This front closes the hollow camera pod of a robotic mower and holds the camera and its window in line. With the datum at the middle of the pod's foot, where its open end begins, the pod is 54 mm wide at the foot, 53 at 21 mm up, 45 at 50 and 40 at its top, 53 mm up; its wall is 2.5 mm and its open end leans forward by 0.6°. The camera looks forward over 140° from 28 mm up: its board's front lies 5 mm behind the datum, with screw holes for 2.9 mm screws 12 mm to each side, and its 12 mm barrel reaches 9.2 mm ahead of the board. The window is 34 x 18 x 1.1 mm with 3 mm corners. Rain and sun reach it, and 100,000 are needed each year.

The wide view settles the depth: the window must sit close to the lens, and nothing may stand in front of it. The barrel ends 4.2 mm ahead of the datum. I put the window's seat at 4.7 mm, so 0.5 mm of air remains, and the front face at 6 mm. The glass then lies 0.2 mm below the face, where the edge doesn't shade the view but takes the scratches.

ASA suits sun and rain, and the piece is drawn straight forward. Its front wall is 2.5 mm thick, its outline repeats the pod's, and its rear edge leans by the same 0.6°, so the seam closes.

Two bosses reach back 5 mm behind the datum and take the camera's screws. Lens and window are thus set by one piece, whatever the pod's tolerance. A 13 mm hole lets the barrel through.

Two small tongues slip inside the pod's walls and centre the bezel sideways while the seam is joined. They don't set its height or keep it upright, so the joining fixture must do both.

The part in CadQuery (millimetres):

```python
"""Camera bezel. x points forward, y to the left and z up; the brief's datum lies at x = 143, y = 0, z = 198."""

import math
import cadquery as cq

SMALL_PILOT = 2.45
SMALL_BOSS = 6.4
PIN_DRAFT = 0.55                                 # of core pins and of faces that seat
POD_SEAM = 143
POD_FRONT = 150
POD_TOP = 251
POD_W = 54
CAMERA_Z = 226
COVER_Z = 198


def tan(degrees):
    return math.tan(math.radians(degrees))


def both_sides(half):
    """A whole outline from its half at y >= 0."""
    return [*half, *((-y, z) for y, z in reversed(half))]


BEZEL_EDGE = both_sides([(POD_W / 2, COVER_Z), (POD_W / 2 - 0.5, 219), (POD_W / 2 - 4.5, POD_TOP - 3), (POD_W / 2 - 7, POD_TOP)])


def outline(x, inset=0):
    """The bezel's edge at that x, moved in by inset, with its upper corners rounded."""
    points = [cq.Vector(x, y, z) for y, z in BEZEL_EDGE]
    forward = cq.Vector(1, 0, 0)
    corners = []
    for before, here, after in zip(points[-1:] + points[:-1], points, points[1:] + points[:1]):
        nu = forward.cross((here - before).normalized())
        nv = forward.cross((after - here).normalized())
        corners.append(here + (nu + nv) * (inset / (1 + nu.dot(nv))))
    wire = cq.Wire.makePolygon(corners, close=True)
    return wire.fillet2D(max(3 - inset, 0.4), [v for v in wire.Vertices() if v.Z > 240])


def past_pod_seam():
    """All that lies ahead of the seam between pod and bezel."""
    seam = [(POD_SEAM + (z - COVER_Z) * tan(0.6), z) for z in (150, 300)]
    return cq.Workplane("XZ").polyline(seam + [(220, 300), (220, 150)]).close().extrude(250, both=True)


face = POD_FRONT - 1

shell = cq.Solid.makeLoft([outline(POD_SEAM), outline(face - 2, 0.4), outline(face, 2)], True)
cavity = cq.Solid.makeLoft([outline(POD_SEAM, 2.5), outline(face - 2.5, 2.5 + (face - 2.5 - POD_SEAM) * tan(8))], True)
bezel = cq.Workplane(obj=shell).cut(cq.Workplane(obj=cavity)).intersect(past_pod_seam())

# tongues into the pod
tongues = (
    cq.Workplane("XY", origin=(POD_SEAM, 0, COVER_Z + 9))
    .polyline([(4, 21), (4, 25), (0.4, 25), (0.4, 24.1), (-2, 23.5), (-2, 21.2)])
    .close()
    .extrude(1.5)
    .mirror("XZ", union=True)
)

# brow over the camera
brow = (
    cq.Workplane("YZ", origin=(face - 0.5, 0, 242.5))
    .sketch()
    .rect(38, 9)
    .vertices()
    .fillet(2)
    .finalize()
    .extrude(1.8, taper=40)
)

# camera bosses, with their pilot holes
bosses = (
    cq.Workplane("ZY", origin=(face - 2, 0, CAMERA_Z))
    .pushPoints([(0, -12), (0, 12)])
    .circle(SMALL_BOSS / 2)
    .extrude(9, taper=1)
)
pilots = (
    cq.Workplane("YZ", origin=(face - 11, 0, CAMERA_Z))
    .pushPoints([(-12, 0), (12, 0)])
    .circle(SMALL_PILOT / 2)
    .extrude(8.4, taper=PIN_DRAFT)
)

# window recess and the opening for the lens
recess = (
    cq.Workplane("YZ", origin=(face - 1.3, 0, CAMERA_Z))
    .rect(34 + 0.6, 18 + 0.6)
    .extrude(2.3)
    .edges("|X")
    .fillet(3.3)
)
lens = cq.Workplane("YZ", origin=(POD_SEAM, 0, CAMERA_Z)).circle(13 / 2).extrude(face - POD_SEAM)

result = bezel.union(tongues).union(brow).union(bosses).cut(recess).cut(lens).cut(pilots)
```
